Your part holds an action camera and hangs on the pitch motor's shaft. Origin on the pitch axis (x), y to the back, z up.

The camera is 59 x 21 x 41 mm (x, y, z), 75 g, centred at x = -26. Its shutter button is on top, at x = -43.5, and must stay free. A lens clamp in front pulls it backward by two M2.5 screws at x = -11.5, z = ±24, put in from behind; the clamp's posts end at y = 2.5. A foam pad, 13 x 29 x 2, goes behind the lens and should be squeezed to 1.35.

The 5 mm shaft comes from +x, from x = 14.5 to 6.5, with a flat centred at x = 10.5. A motion sensor board, 26 x 20, sits at the back behind the lens, on M2 screws at x = -21.5 and -1.5, z = 0. It must feel exactly what the camera does. A hard landing loads the camera with 5.5 N. 2,000 a year.

The sensor has to move exactly with the camera, so camera seat, sensor bosses and shaft bore are all cut in one piece of 6061-T6, milled and anodised.

It is an open tray with 2.5 mm walls and 0.2 mm of play round the camera. It ends at x = -29.5, a little past the camera's middle, which leaves the shutter free and saves weight. A 1.35 mm deep pocket takes the pad, so the clamp can press the camera home against the back while the pad takes up the rattle.

Posts of 6.4 mm at z = ±24 give the clamp a firm stop at y = 2.5. The hub, 9 mm high, is wider toward the back, where the set screw needs thread. Ribs 3 mm thick run from it up, down and forward on the side wall, because the camera's 5.5 N acts 40 mm from the hub's end. Two 1 mm bosses lift the sensor board off the metal.

The model, in FreeCAD:

```python
"""Camera cradle."""

import math

import FreeCAD as App
import Part
from FreeCAD import Vector

LEAD_IN = 0.3  # the chamfer at the mouth of a close bore
M25_CLEAR = 2.7
PITCH_FACE = 24.5
NOSE_L = 8.5
GIMBAL_STUB = 5  # the diameter of the pitch motor's shaft
COLLAR_L = 1.5
STUB_L = 8
HUB_FACE = NOSE_L + COLLAR_L  # from a motor's flange to the link that it turns
CAMERA = (59, 21, 41)
CAMERA_X = -26
LENS_AT = (CAMERA_X + 14.5, 7.5)
CRADLE_T, CRADLE_END, CRADLE_LIP, CRADLE_BOSS, CRADLE_HUB = 2.5, CAMERA_X - 3.5, 6, 2.5, 9
HUB_SWELL, RIB_T = 2, 3  # the hub swells at the back for its set screw
CAMERA_FOAM, CAMERA_PAD = (13, 29, 2), 1.35  # the pad behind the lens, and what the clamp squeezes it to
CRADLE_X, CRADLE_Y, CRADLE_Z = CAMERA_X + CAMERA[0] / 2 + 0.2, CAMERA[1] / 2, CAMERA[2] / 2 + 0.2
CLAMP_SCREW_Z = 24
CLAMP_POST = 6.4
SENSOR_AT = (LENS_AT[0], 0)
SENSOR_HOLES = [(10, 0), (-10, 0)]
SENSOR_RISE = 1
FRONT = Vector(0, -1, 0)  # rods and blocks have x to the right, y up, z to the front (-y of the part)


def rod(d, z0, z1, at):
    """Round bosses or holes from z0 to z1."""
    return [Part.makeCylinder(d / 2, z1 - z0, Vector(x, -z0, y), FRONT) for x, y in at]


def block(x0, x1, y0, y1, z0, z1, r=0):
    """A pad or pocket, with its upright corners rounded to r."""
    box = Part.makeBox(x1 - x0, z1 - z0, y1 - y0, Vector(x0, -z1, y0))
    if r:
        upright = [e for e in box.Edges if abs(e.tangentAt(e.FirstParameter).y) > 0.9]
        box = box.makeFillet(r, upright)
    return box


def prism(points, along):
    """A polygon, extruded."""
    return Part.Face(Part.makePolygon(points + points[:1])).extrude(along)


def shifted(points, by):
    return [(x + by[0], y + by[1]) for x, y in points]


def clamp_screws():
    return [(LENS_AT[0], way * CLAMP_SCREW_Z) for way in (1, -1)]


def sensor_screws():
    return shifted(SENSOR_HOLES, SENSOR_AT)


def back_plan(y, r=2, blend=2.1):
    """The outline of the back, with its corners rounded to r and the clamp posts blended in."""
    x, post = LENS_AT[0], CLAMP_POST / 2
    rise = top + blend - CLAMP_SCREW_Z  # from the post's centre to the blend's
    run = math.sqrt((post + blend) ** 2 - rise ** 2)
    touch_x = run * post / (post + blend)
    touch_z = CLAMP_SCREW_Z + rise * post / (post + blend)
    middle = Vector(run, 0, -rise).normalize() + Vector(0, 0, -1)
    middle = middle.normalize() * blend
    mid_x, mid_z = run - middle.x, top + blend + middle.z
    c = r * (1 - math.sqrt(0.5))

    def at(px, pz):
        return Vector(px, y, pz)

    half = [
        Part.LineSegment(at(CRADLE_END, 0), at(CRADLE_END, top - r)),
        Part.Arc(at(CRADLE_END, top - r), at(CRADLE_END + c, top - c), at(CRADLE_END + r, top)),
        Part.LineSegment(at(CRADLE_END + r, top), at(x - run, top)),
        Part.Arc(at(x - run, top), at(x - mid_x, mid_z), at(x - touch_x, touch_z)),
        Part.Arc(at(x - touch_x, touch_z), at(x, CLAMP_SCREW_Z + post), at(x + touch_x, touch_z)),
        Part.Arc(at(x + touch_x, touch_z), at(x + mid_x, mid_z), at(x + run, top)),
        Part.LineSegment(at(x + run, top), at(side - r, top)),
        Part.Arc(at(side - r, top), at(side - c, top - c), at(side, top - r)),
        Part.LineSegment(at(side, top - r), at(side, 0)),
    ]
    edges = [curve.toShape() for curve in half]
    edges += [e.mirror(Vector(0, 0, 0), Vector(0, 0, 1)) for e in reversed(edges)]
    return Part.Face(Part.Wire(edges))


side, back, top, tip = CRADLE_X + CRADLE_T, CRADLE_Y + CRADLE_T, CRADLE_Z + CRADLE_T, PITCH_FACE - HUB_FACE
pad = [size / 2 + 0.5 for size in CAMERA_FOAM[:2]]

cradle = back_plan(back).extrude(FRONT * (back - CRADLE_LIP))
cradle = cradle.fuse(block(CRADLE_X, side, -CRADLE_Z + 2, CRADLE_Z - 2, -CRADLE_LIP, CRADLE_Y - 2)).removeSplitter()
cradle = cradle.fuse(rod(CLAMP_POST, -back, -CRADLE_BOSS, clamp_screws())).removeSplitter()
cradle = cradle.cut(block(-60, CRADLE_X, -CRADLE_Z, CRADLE_Z, -CRADLE_Y, 20, r=2))
cradle = cradle.cut(
    block(LENS_AT[0] - pad[0], LENS_AT[0] + pad[0], -pad[1], pad[1], -CRADLE_Y - CAMERA_PAD, 0, r=2.2)
)

hub_r = CRADLE_HUB / 2
hub = Part.Wire([
    Part.LineSegment(Vector(side, 0, hub_r), Vector(side, HUB_SWELL, hub_r)).toShape(),
    Part.Arc(
        Vector(side, HUB_SWELL, hub_r), Vector(side, HUB_SWELL + hub_r, 0), Vector(side, HUB_SWELL, -hub_r)
    ).toShape(),
    Part.LineSegment(Vector(side, HUB_SWELL, -hub_r), Vector(side, 0, -hub_r)).toShape(),
    Part.Arc(Vector(side, 0, -hub_r), Vector(side, -hub_r, 0), Vector(side, 0, hub_r)).toShape(),
])
cradle = cradle.fuse(Part.Face(hub).extrude(Vector(tip - side, 0, 0))).removeSplitter()

side_ribs = prism(
    [
        Vector(side, RIB_T / 2, -CRADLE_Z + 3),
        Vector(tip, RIB_T / 2, -CRADLE_HUB / 2),
        Vector(tip, RIB_T / 2, CRADLE_HUB / 2),
        Vector(side, RIB_T / 2, CRADLE_Z - 3),
    ],
    FRONT * RIB_T,
)
cradle = cradle.fuse(side_ribs).removeSplitter()

# the front rib
front_rib = prism(
    [
        Vector(side, 0, -RIB_T / 2),
        Vector(side, 2 - CRADLE_Y, -RIB_T / 2),
        Vector(tip, -CRADLE_HUB / 2 - 0.5, -RIB_T / 2),
        Vector(tip, 0, -RIB_T / 2),
    ],
    Vector(0, 0, RIB_T),
)
cradle = cradle.fuse(front_rib).removeSplitter()
cradle = cradle.fuse(rod(5, -back - SENSOR_RISE, -back, sensor_screws())).removeSplitter()

cradle = cradle.cut(Part.makeCylinder(GIMBAL_STUB / 2, tip - CRADLE_X, Vector(CRADLE_X, 0, 0), Vector(1, 0, 0)))
cradle = cradle.cut(
    Part.makeCone(GIMBAL_STUB / 2 + LEAD_IN, GIMBAL_STUB / 2, LEAD_IN, Vector(tip, 0, 0), Vector(-1, 0, 0))
)
cradle = cradle.cut(rod(3, -CRADLE_HUB, 0, [(tip - STUB_L / 2, 0)]))
cradle = cradle.cut(rod(M25_CLEAR, -back, 0, clamp_screws()))
cradle = cradle.cut(rod(2, -back - SENSOR_RISE, 0, sensor_screws()))

result = cradle.removeSplitter()
Part.show(result)
```
